We need the right half of a one-seat aircraft's cabin skin, two a year. Datum: ground, centreline, X forward; the upright tail face is at X 217.

- The body surface is agreed: half width 650 mm at X 800, closing at X 2,080. The left half meets this one on the centreline.
- A nose panel lies over it ahead of the X, Z line (1150, 1800), (767, 1268), (1210, 724), (2200, 570). A tail cowl lies over it behind (217, 890), (300, 1340), (385, 1590), (510, 1900).
- Two arms pass outward at (1514, −482, 346), 16° forward and 23° down, and at (572, −569, 1208), 6° rearward and 11° up. Each has a 50 mm tube, a 180 mm flange outside and twelve M6 on a 160 mm circle into a welded frame inside. The frame carries the arms' loads.
- Below: a 22 mm strut at (400, −280), a 25 mm grommet at (350, −60), and 100 cm² of vents between X 610 and 1,450.
- Air pressure 383 Pa.

Little more than air loads acts on this skin, so 0.8 mm 5052 is enough, stiffened by its own curvature. At a radius of 2 m, 383 Pa puts about 1 MPa into it, and even annealed sheet yields only at 65 MPa.

This half is 650 mm deep and about 2.4 m round, so it can't be drawn whole from H32 sheet, which may tear at 5 to 10% stretch. It is formed as shallow panels from annealed 5052-O, in soft dies, because two pieces a year won't pay for steel ones. The panels are butt-welded, then pierced. The alloy welds well, between the panels and along the centre seam.

A flange can't clamp on a curved surface. I emboss a flat seat 186 mm across at each arm, square to the arm's axis, with 45° flanks that a die can form. The tube hole is 56 mm and the screw holes 10 mm. That leaves 3 mm round the tube and 2 mm round each screw for the welded frame's tolerance.

The edge runs on 25 mm under the nose panel, and under the cowl above Z 1,340, to give both a lap to join. Below that height the cowl's lap tapers to nothing at (217, 890). The strut passes a 36 mm hole. Eight 40 mm holes in one row give the 100 cm² of vents, and a 25 mm hole takes the grommet.

The model, in build123d:

```python
"""Right shell."""

import math
from functools import cache
from build123d import *

SKIN = 0.8
LAP = 25
HULL_ROWS = [  # x, half width, keel, roof, height of the widest line, fullness of the belly
    (-120, 440, 420, 1823, 730, 0.99),
    (200, 545, 212, 1816, 720, 0.99),
    (500, 620, 60, 1790, 707, 1.01),
    (800, 650, 24, 1737, 693, 1.04),
    (1100, 638, 28, 1651, 680, 1.06),
    (1350, 597, 50, 1549, 669, 1.06),
    (1560, 534, 93, 1432, 660, 1.06),
    (1730, 457, 155, 1306, 652, 1.06),
    (1860, 373, 233, 1177, 647, 1.06),
    (1970, 271, 337, 1026, 643, 1.05),
    (2045, 156, 462, 860, 641, 1.04),
    (2072, 76, 553, 747, 640, 1.03),
    (2080, 16, 622, 662, 640, 1.03),
]
SHOULDER = (0.99, 1.09, 1.04)  # flank, shoulder and crown of each section, as a share of the ellipse
CANOPY_LINE = [(1150, 1800), (767, 1268), (1210, 724), (2200, 570)]  # edge of the nose panel, seen from the side
TAIL_X = 217
TAIL_FOLD_Z = 890
COWL_SEAM = [(TAIL_X, TAIL_FOLD_Z), (300, 1340), (385, 1590), (510, 1900)]
STRUT_X = 400
STRUT_HOLE = 36
FOOT_LEAD_AT, FOOT_LEAD_HOLE = (350, 60), 25  # a lead's plug passes its grommet
DRAIN_XS, DRAIN_Y, DRAIN_D = range(680, 1400, 100), 45, 40  # vents: 100 cm2 in each half of the skin
ARM_D = 50
FRONT_ROOT, FRONT_SWEEP, FRONT_DROOP = Vector(1514, 482, 346), 16, 23
REAR_ROOT, REAR_SWEEP, REAR_RISE = Vector(572, 569, 1208), 6, 11
ROOT_D = 180
ROOT_PCD = 160
ROOT_SCREWS = 12
SKIN_ROOT_HOLES = (ARM_D + 6, 10)  # for spigot and screws; they take up the welded frame's tolerance
RAIL_Y = 280
Z = Vector(0, 0, 1)


def hull_section(x, half, keel, roof, mid, belly, sides):
    """The cabin's egg-shaped outline at x: its left half, its right half or both."""
    shares = (1, 1 + 0.75 * (belly - 1), belly, 0.985 + 0.3 * (belly - 1), 1, *SHOULDER, 1)
    turns = [math.radians(22.5 * k - 90) for k in range(9)]
    edges = []
    for side in sides:
        points = [Vector(x, side * r * math.cos(a) * half, mid + r * math.sin(a) * (roof - mid if a > 0 else mid - keel)) for r, a in zip(shares, turns)]
        across = Vector(0, side * half * math.pi / 8 * 1.04, 0)
        edges.append(Edge.make_spline(points, [across, -across], parameters=list(range(9)), scale=False))
    return Wire(edges if len(sides) == 2 else edges + [Edge.make_line((x, 0, roof), (x, 0, keel))])


@cache
def hull(inset=0, sides=(1, -1)):
    """The cabin's outer body, or the one that lies inset inside it."""
    outlines = []
    for k, (x, half, keel, roof, mid, belly) in enumerate(HULL_ROWS):
        a, b = HULL_ROWS[max(k - 1, 0)], HULL_ROWS[min(k + 1, len(HULL_ROWS) - 1)]
        slope = math.atan2((2 * (a[1] - b[1]) + b[2] - a[2] + a[3] - b[3]) / 4, b[0] - a[0])
        step = inset * math.cos(slope)
        outlines.append(hull_section(x - inset * math.sin(slope), half - step, keel + step, roof - step, mid, belly, sides))
    return Solid.make_loft(outlines)


def across(points, half=900):
    """A side-view outline of (x, z) points, drawn right across the cabin."""
    return Solid.extrude(Face(Wire.make_polygon([(x, -half, z) for x, z in points])), (0, 2 * half, 0))


def shifted(line, by):
    """A line of (x, z) points, moved to its left by the same distance all along."""
    points = [Vector(*p) for p in line]
    normals = [(b - a).normalized().rotate(Axis.Z, 90) for a, b in zip(points, points[1:])]
    mitres = [(m + n) / (1 + m.dot(n)) for m, n in zip(normals[:1] + normals, normals + normals[-1:])]
    return [tuple(p + m * by)[:2] for p, m in zip(points, mitres)]


def behind(line):
    return across([*line, (-500, line[-1][1]), (-500, line[0][1])])


def canopy_zone(inset=0):
    return across([*shifted(CANOPY_LINE, inset), (2300, 1800)])


def sided(point, side):
    return Vector(point.X, side * point.Y, point.Z)


def root_plane(end, side=1):
    """The seat of an arm's flange on the skin: Z points out along the arm, X lies level."""
    if end == "front":
        at, out = FRONT_ROOT, Vector(0, 1, 0).rotate(Axis.X, -FRONT_DROOP).rotate(Axis.Z, -FRONT_SWEEP)
    else:
        at, out = REAR_ROOT, Vector(0, 1, 0).rotate(Axis.X, REAR_RISE).rotate(Axis.Z, REAR_SWEEP)
    return Plane(sided(at, side), x_dir=Vector(0, 0, 1).cross(sided(out, side)), z_dir=sided(out, side))


@cache
def side_body(inset):
    """The left half of the cabin, with the two flat seats that are embossed for the arms."""
    with BuildPart() as body:
        add(hull(inset, (1,)))
        for end in ("front", "rear"):
            with Locations(root_plane(end).offset(-inset)):
                Cone(ROOT_D / 2 + 33 - 0.4 * inset, ROOT_D / 2 + 3 - 0.4 * inset, 30, align=(Align.CENTER, Align.CENTER, Align.MAX))
    return body.part


def belly_holes(side=1):
    """Holes for the grommet, the strut and the vents, all square to the skin"""
    ways = [(FOOT_LEAD_AT, FOOT_LEAD_HOLE), ((STRUT_X, RAIL_Y), STRUT_HOLE), *(((x, DRAIN_Y), DRAIN_D) for x in DRAIN_XS)]
    return [(Plane(at, z_dir=normal), d) for (x, y), d in ways for at, normal in hull().find_intersection_points(Axis((x, side * y, 0), Z))[:1]]


@cache
def make_left_shell():
    with BuildPart() as shell:
        add(side_body(0))
        add(side_body(SKIN), mode=Mode.SUBTRACT)
        add(canopy_zone(LAP), mode=Mode.SUBTRACT)
        add(behind([(TAIL_X, -100), COWL_SEAM[0], *shifted(COWL_SEAM, LAP)[1:]]), mode=Mode.SUBTRACT)
        with BuildSketch(root_plane("front"), root_plane("rear")):
            Circle(SKIN_ROOT_HOLES[0] / 2)
            with PolarLocations(ROOT_PCD / 2, ROOT_SCREWS):
                Circle(SKIN_ROOT_HOLES[1] / 2)
        extrude(amount=5, both=True, mode=Mode.SUBTRACT)
        for at, d in belly_holes():
            with Locations(at):
                Hole(d / 2, 5)
    return shell.part


with BuildPart() as shell:
    mirror(make_left_shell(), Plane.XZ)

result = shell.part
```
